- Job: tie the two side plates of a tracked mower's frame together at the rear, and hold the battery box against them.
- Datum: x = 0 in the machine's middle, y = 0 in the box's front wall, z = 0 at the line of the box's bolts.
- Side plates: 6 mm steel, inner faces at x = ±286, top edge at z = +23.5.
- Box: its flat front wall lies against the member. Four M8 bolts at x = ±205 and ±240 enter from the front and run into captive nuts in the wall.
- Load: the box, about 25 kg, rests on the side plates. A 3 g jolt pulls it rearward with 740 N.
- Room: a moving cover passes ahead, so stay within 40 mm of the box wall.
- Outdoors, in wet grass and dust.
- 400 a year.

The member is a straight tie that must give the box a flat face, so I saw it from 30 × 50 mm box tube with a 2 mm wall, in S235. It is 572 mm long and fits between the plates, where it is welded. The 50 mm side stands upright, which gives a long weld on each plate and a broad face for the box. The 30 mm depth stays inside the 40 mm allowed.

Each bolt pulls with 185 N. The moment at the inner bolts is 185 × (46 + 81) = 23.5 N m, and with the holes taken out that is about 10 MPa. Strength is no issue.

Crushing is: an M8 bolt through a hollow tube would draw its thin walls together. The four holes are therefore 14.25 mm and go through both walls, so that a 14 mm sleeve can be welded into each and carry the clamping force. They are drilled after sawing. The tube is powder coated with the welded frame.

The part in OpenSCAD (millimetres):

```openscad
// Rear member. Here y = 0 is the tube's middle, 15 mm ahead of the box's front wall.

$fn = 96;

SIDES = [1, -1]; // left, right
RAIL_X = 271;
RAIL_W = 30;
RAIL_H = 50;
TUBE_WALL = 2;
RAIL_OUT = RAIL_X + RAIL_W / 2;
SLEEVE_TUBE = [9, 14]; // inside and outside diameter
WELD_GAP = 0.25; // on the diameter of a piece that is welded into another
SLEEVE_HOLE = SLEEVE_TUBE[1] + WELD_GAP;
BOX_BOLTS = [for (s = SIDES, x = [205, 240]) s * x];

module rounded_rectangle(w, h, r) {
    offset(r = r)
        square([w - 2 * r, h - 2 * r], center = true);
}

module tube_section(w, h, wall = TUBE_WALL) {
    difference() {
        rounded_rectangle(w, h, 1.5 * wall);
        rounded_rectangle(w - 2 * wall, h - 2 * wall, 0.5 * wall);
    }
}

module member() {
    difference() {
        rotate([90, 0, 90])
            linear_extrude(height = 2 * RAIL_OUT, center = true)
                tube_section(RAIL_W, RAIL_H);

        for (x = BOX_BOLTS)
            translate([x, 0, 0])
                rotate([90, 0, 0])
                    cylinder(h = 2 * RAIL_W, d = SLEEVE_HOLE, center = true);
    }
}

member();
```
